The deck of a load carrier turns on a slewing ring and is locked every quarter turn by a pin that moves with the deck. Design the fixed part that the pin engages. Heights are from the top face of the ring's inner race.

- Inner race: bore 160, eight M10 x 60 screws on a 185 circle, the first 22.5° off the locked pin's line. They pass through this part and the 34 mm race, and need 10 mm of thread below it.
- Pin: 19.8 across, radial, axis at height 19. Its tip comes in to 92 from the centre and draws back to at least 113. The last 3 mm taper to 15.8 across.
- Stopping a laden turn puts about 42 kN sideways on the pin.
- A cover, 8 thick, lies on top at height 30, held by four M10 x 20 countersunk screws at ±65, ±30.
- The deck turns round it with a free radius of 125, except at the pin's guide, which comes in to 113. The ring's outer race turns too: it stands up to height 3, with a free radius of 120.
- Some rain gets in. 150 a year.

The pin spans heights 9 to 29, so a disc that fills the 30 mm up to the cover supports it over its full diameter. I cut a blank from S355 plate by plasma, turn both sides, then mill and drill it, and plate it with zinc.

A pilot of 159.9, 3 deep, centres it in the race. At 220 outside it clears the turning deck by 15, the ring's outer race by 10, and the pin's guide and the drawn pin by 3. Four notches, 20.6 wide, reach in to radius 88, so the tip doesn't touch bottom. The 0.8 play lets the pin drop in by hand, at the price of a little rattle. Radius 90 would clear the tip too, but the notches' 6.5 corners would then begin at radius 96.5, while the pin has its full width from 95. There they would leave only 0.45 of the play, and a side load would fall on the pin's edge first. With 88 the corners begin at 94.5, so the pin's full width bears on the flat flanks.

Counterbores 14 deep put the screw heads below the cover and leave 60 - 16 - 34 = 10 mm for the thread below. The cover's screws enter 12 mm into threads 16 deep. A 110 bore saves about 2.5 kg.

The part in CadQuery (millimetres):

```python
"""Index disc."""

import cadquery as cq

RING_ID = 160
RING_IN_PCD = 185
RING_IN_SCREWS = 8
RING_PLAY = 0.05
INDEX_D, INDEX_T, INDEX_BORE, INDEX_PILOT, INDEX_SINK, NOTCH_W, NOTCH_R, NOTCH_CORNER = 220, 30, 110, 3, 14, 20.6, 88, 6.5  # the notches' flanks are flat wherever the pin has its full width
CENTRE_SCREWS = (130, 60)
PITCH = {3: 0.5, 4: 0.7, 5: 0.8, 6: 1, 8: 1.25, 10: 1.5, 12: 1.75, 16: 2, 20: 2.5}
CLEAR = {3: 3.4, 4: 4.5, 5: 5.5, 6: 6.6, 8: 9, 10: 11, 12: 13.5, 16: 17, 20: 21}
SINK_D = 18

INDEX_THREAD_L = 16
INDEX_FOOT = [(RING_ID / 2 - 0.6, -INDEX_PILOT), (RING_ID / 2 - RING_PLAY, 1 - INDEX_PILOT), (RING_ID / 2 - RING_PLAY, 0), (INDEX_D / 2, 0)]  # pilots in the ring's inner race

index = (
    cq.Workplane("XZ")
    .polyline([(INDEX_BORE / 2, -INDEX_PILOT), *INDEX_FOOT, (INDEX_D / 2, INDEX_T), (INDEX_BORE / 2, INDEX_T)])
    .close()
    .revolve(360, (0, 0, 0), (0, 1, 0))
)

notch = (
    cq.Workplane("XY")
    .box(40, NOTCH_W, INDEX_T, centered=(True, True, False))
    .edges("|Z")
    .fillet(NOTCH_CORNER)
    .val()
)
notches = cq.Workplane("XY").polarArray(NOTCH_R + 20, 0, 360, 4).eachpoint(lambda loc: notch.moved(loc))
index = index.cut(notches)

index = (
    index.copyWorkplane(cq.Workplane("XY", origin=(0, 0, INDEX_T)))
    .polarArray(RING_IN_PCD / 2, 22.5, 360, RING_IN_SCREWS)
    .cboreHole(CLEAR[10], SINK_D, INDEX_SINK)
)
index = (
    index.copyWorkplane(cq.Workplane("XY", origin=(0, 0, INDEX_T)))
    .rect(*CENTRE_SCREWS, forConstruction=True)
    .vertices()
    .cboreHole(10 - PITCH[10], 10, INDEX_THREAD_L)  # tapped M10
)

result = index
```
